In the drive of a window cleaning robot's pad, this wheel takes the motion from a brass worm and passes it to a steel pinion. Its fixed 3 mm pin stands upright; measure from the top of the pin's boss.

- Worm: single start, right-hand, module 0.8 square to the thread, 20 degrees, pitch diameter 6 mm. Its axis lies 13.9 mm from the pin and 2.5 mm up. The reduction is 27:1.
- Pinion: 11 teeth, module 0.7, 9.6 mm across the tips, with its lower end 1 mm up. It turns on the pin and carries this wheel, which must never slip on it.
- Other gears: one reaches to 12.5 mm from the pin; another passes over the wheel, 5.5 mm up.
- Torque: 0.19 N m at most, both ways, at about 280 rpm.
- It should run quietly, in grease.
- Needed: 100,000 a year.

Quiet running against brass at a light load suits acetal. At 0.19 N m the teeth carry 0.19 / 0.0109 = 17 N. Over a 5 mm width with a form factor of 0.35 that is about 12 MPa, which acetal stands.

The wheel has 27 teeth and measures 23.4 mm across, so it clears the gear beside it by 0.8 mm. Its teeth are slanted by the worm's 7.7 degrees.

It is moulded with a plain rim, and the teeth are then hobbed while it sits on its socket, so that they run true to the pinion.

The socket has the pinion's own tooth shape, 4 mm deep and 0.03 mm tight all round. Eleven teeth carry the torque, so the press fit needn't. A 1 mm floor under it stops the pinion and has a hole for the pin.

A ring-shaped groove from below, 3 mm deep, leaves 1.9 mm under the teeth, so that the rim shrinks evenly.

CAD program (CadQuery, mm):

```python
"""Worm wheel."""

import math
import cadquery as cq

FIRST_MODULE = 0.7
SHIFT = 0.35
BACKLASH = 0.06
PRESSURE_ANGLE = 20
PINION_TEETH = 11
WORM_MODULE = 0.8
WHEEL_TEETH = 27
WORM_PITCH_D = 6
WORM_WHEEL_W = 5
WORM_WHEEL_FLOOR = 1
IDLER_BORE = 3.1
PRESS = 0.03


def tan(degrees):
    return math.tan(math.radians(degrees))


def polar(radius, degrees):
    return radius * math.cos(math.radians(degrees)), radius * math.sin(math.radians(degrees))


HELIX = math.degrees(math.asin(WORM_MODULE / WORM_PITCH_D))
WHEEL_MODULE = WORM_MODULE / math.cos(math.radians(HELIX))
WHEEL_PITCH_R = WHEEL_MODULE * WHEEL_TEETH / 2


def teeth(module, count, shift, z, grip=0.0, turn=0.0):
    """Involute teeth with round roots, thinned by the backlash; one stands at the angle turn from +x. grip takes so much off all round, for a socket that they are pressed into."""
    pitch = module * count / 2
    base, root, tip = pitch * math.cos(math.radians(PRESSURE_ANGLE)), pitch - module * (1.25 - shift) - grip, pitch + module * (1 + shift) - grip
    involute = lambda r: math.sqrt((r / base) ** 2 - 1) - math.acos(base / r)
    thick = module * (math.pi / 2 + 2 * shift * tan(PRESSURE_ANGLE)) - BACKLASH - 2 * grip
    half = lambda r: math.degrees(thick / (2 * pitch) + involute(pitch) - involute(r))
    foot, step = max(base, root + module / 4), 360 / count
    flank = [foot + (tip - foot) * share for share in (0, 0.12, 0.33, 0.65, 1)]
    gear = cq.Workplane("XY", origin=(0, 0, z)).moveTo(*polar(foot, turn - half(foot)))
    for a in [turn + k * step for k in range(count)]:
        up = [polar(r, a - half(r)) for r in flank]
        down = [polar(r, a + half(r)) for r in reversed(flank)]
        gear = (
            gear.threePointArc(up[1], up[2])
            .threePointArc(up[3], up[4])
            .threePointArc(polar(tip, a), down[0])
            .threePointArc(down[1], down[2])
            .threePointArc(down[3], down[4])
            .threePointArc(polar(root, a + step / 2), polar(foot, a + step - half(foot)))
        )
    return gear.close()


def worm_wheel_body(rim):
    """The rim with a socket for the first pinion's teeth, cored from below."""
    socket = teeth(FIRST_MODULE, PINION_TEETH, SHIFT, WORM_WHEEL_FLOOR, PRESS).extrude(WORM_WHEEL_W)
    core = (
        cq.Workplane("XZ")
        .polyline([(6.4, 0), (8, 0), (7.9, 3), (6.5, 3)])
        .close()
        .revolve(360, (0, 0, 0), (0, 1, 0))
    )
    bore = cq.Workplane("XY").circle((IDLER_BORE + 0.2) / 2).extrude(WORM_WHEEL_FLOOR)
    return rim.cut(socket).cut(core).cut(bore)


twist = math.degrees(WORM_WHEEL_W * tan(HELIX) / WHEEL_PITCH_R)
section = teeth(WHEEL_MODULE, WHEEL_TEETH, 0, 0, turn=-twist / 2)

result = worm_wheel_body(section.twistExtrude(WORM_WHEEL_W, twist))
```
